This is the outer cover of a thermal cycler's lid, the part that users see and touch. It is fixed to a stiff inner frame and swings with it through 91° about y 14, z 144 (x from the mid-plane, y forward from the rear edge, z above the bench).

- Inner frame: x ±42.7, y 28.3 to 146.7 at z 127. Its roof, 2.5 mm thick with its top at z 166, has 3.3 mm screw holes at x ±26, y 111.
- Hinge: ears and pins reach x ±32.5, up to y 58 and z 181; the pin ends should be screened.
- Surrounding deck: opening x ±46.3, y 25 to 151.5; behind the lid, a notch x ±40.5 with its floor at z 127.
- Lever: lies over the top when closed, half-width 30.5 mm at y 10 and 39 mm at y 80, underside at about z 183, falling to 172 at its front end, y 156. Its mechanism reaches down into the lid.
- Thumbwheel: axis x 0, y 94; 41 mm across, underside z 181, on an 11 mm hub.
- Guide screws: two, at x ±30, y 94, standing up through the frame's roof; their 7 mm heads rise to z 180 as the wheel is turned.

The frame takes the lid's forces; hands press here with 25 N. It is wiped with 70% ethanol. Plan for 1,500 a year.

With the frame carrying the lid's forces, a thin cover is enough: PC-ABS V0, injection moulded with 2.5 mm walls and 1° of draft.

At its lower edge it measures 91 x 124.5 mm, which leaves about 0.9 mm to the deck at each side. The top curves down toward the front and passes under the thumbwheel with about 3 mm to spare.

Back from y 88 the top is open under the lever, about 1 mm wider than the lever at each side, so that the mechanism can move. This opening runs on to y 101, 68 mm wide, past the wheel's hub and the heads of the guide screws. A slot 65.8 mm wide at the rear clears the hinge ears.

Two cheeks, 2.9 mm thick, reach back outside the ears and screen the hinge pins. At x ±39.1 they still fit the deck's notch.

Two bosses stand on the frame's roof. Tapping screws enter them from below, so their heads are hidden. Their 2.4 mm holes are 7.6 mm deep and stop short of the outer face.

The model, in build123d:

```python
"""Lid shell."""

from functools import cache
from build123d import *

THIN = 2.5
EAR_X = 28
EAR_T = 4.4
LID_X, LID_Y, LID_Z, ROOF_Z = 45.5, (25.5, 150), 127, 166
LID_TOP = [(20, 182.8), (78, 182.5), (155, 157)]
CHEEK_X, CHEEK_T, CHEEK_TIP = 36.2, 2.9, (13.5, 137)
SHELL_SCREWS = [(-26, 111), (26, 111)]
LEVER_PLAN = [(30.5, 10), (39, 80), (26.5, 154), (0, 156)]
CUT, KEEP = Mode.SUBTRACT, Mode.INTERSECT


def raised(face, z0, z1, taper=0):
    """The face drawn from z0 to z1; it narrows on the way by the taper."""
    with BuildPart() as body:
        extrude(Pos(0, 0, z0) * face, abs(z1 - z0), dir=(0, 0, z1 - z0))
    sides = lambda solid: [f for f in solid.faces() if f.bounding_box().size.Z > 0.01]
    neutral = Plane((0, 0, z0), z_dir=(0, 0, z1 - z0))
    return Part([s.draft(sides(s), neutral, taper) for s in body.solids()]) if taper else body.part


def slab(half_x, ys, z0, z1, r=0, taper=0, x=0):
    with BuildSketch() as face:
        with Locations((x, sum(ys) / 2)):
            RectangleRounded(2 * half_x, ys[1] - ys[0], r) if r else Rectangle(2 * half_x, ys[1] - ys[0])
    return raised(face.sketch, z0, z1, taper)


def posts(places, d, z0, z1, taper=0):
    with BuildSketch() as face:
        with Locations(*places):
            Circle(d / 2)
    return raised(face.sketch, z0, z1, taper)


def across(profile, half_x=120, x=0):
    """A side profile (points or a face, in y and z) drawn across the product."""
    with BuildPart() as body:
        with BuildSketch(Plane.YZ.offset(x)):
            outline(profile) if isinstance(profile, list) else add(profile)
        extrude(amount=half_x, both=True)
    return body.part


def outline(points, mode=Mode.ADD):
    turn = sum(a[0] * b[1] - a[1] * b[0] for a, b in zip(points, points[1:] + points[:1]))
    return Polygon(*(points if turn > 0 else points[::-1]), align=None, mode=mode)


def inset_by(face, inset):
    """The outline moved inward, in true lines and arcs."""
    edges = face.face().outer_wire().offset_2d(-inset, Kind.INTERSECTION).edges() if inset else face.edges()
    with BuildSketch() as smaller:
        with BuildLine():
            for e in edges:
                Line(e @ 0, e @ 1) if e.geom_type == GeomType.LINE else ThreePointArc(e @ 0, e @ 0.5, e @ 1)
        make_face()
    return smaller.sketch


def bowed(side, front, r, rear_r=0):
    """A plan with a straight rear, arcs through the side's three points, and a front that bows to y = front."""
    with BuildSketch() as face:
        with BuildLine():
            mirror(ThreePointArc(*side), Plane.YZ)
            Line(side[0], (-side[0][0], side[0][1]))
            ends = side[2], (-side[2][0], side[2][1])
            Line(*ends) if front == side[2][1] else ThreePointArc(ends[0], (0, front), ends[1])
        make_face()
        fillet(face.vertices().group_by(Axis.Y)[-1], r)
        if rear_r:
            fillet(face.vertices().group_by(Axis.Y)[0], rear_r)
    return face.sketch


def plates(x, t):
    """An upright plate on each side of the hinge, x from the middle."""
    return [slab(t / 2, (-10, 70), LID_Z - 1, 190, taper=0.5, x=side * (x + t / 2)) for side in (-1, 1)]


@cache
def lever_plan(inset):
    return inset_by(bowed(LEVER_PLAN[:3], LEVER_PLAN[3][1], 9), inset)


def lid_shell_body(inset):
    with BuildSketch() as side:
        with BuildLine():
            top = ThreePointArc(*[(y, z - inset) for y, z in LID_TOP])
            Polyline(top @ 1, ((top @ 1).X, 100), ((top @ 0).X, 100), top @ 0)
        make_face()
    with BuildPart() as body:
        add(slab(LID_X - inset, (LID_Y[0] + inset, LID_Y[1] - inset), LID_Z, 195, 3.5 - inset, 1))
        add(across(side.sketch), mode=KEEP)
        if not inset:
            fillet([e for e in body.edges() if e.bounding_box().min.Z > 150], 2)
    return body.part


with BuildSketch() as cheek:
    outline([(LID_Y[0] + 2, 180), CHEEK_TIP, (LID_Y[0] + 2, LID_Z + 0.5)])
    with Locations(CHEEK_TIP):
        Circle(5)
    make_hull()
with BuildPart() as shell:
    add(plates(CHEEK_X, CHEEK_T))
    add(across(cheek.sketch), mode=KEEP)
    add(lid_shell_body(0))
    add(lid_shell_body(THIN), mode=CUT)
    add(raised(lever_plan(-0.8), 176, 195, -1) & slab(50, (0, 88), 170, 200), mode=CUT)
    add(slab(EAR_X + EAR_T + 0.5, (0, 40), LID_Z, 195, taper=-0.5), mode=CUT)
    add(slab(34, (80, 101), 170, 195, 6, -1), mode=CUT)
    add(posts(SHELL_SCREWS, 6.2, ROOF_Z, 185, -1) & lid_shell_body(1))
    add(posts(SHELL_SCREWS, 2.4, ROOF_Z, ROOF_Z + 7.6, 0.5), mode=CUT)

result = shell.part
```
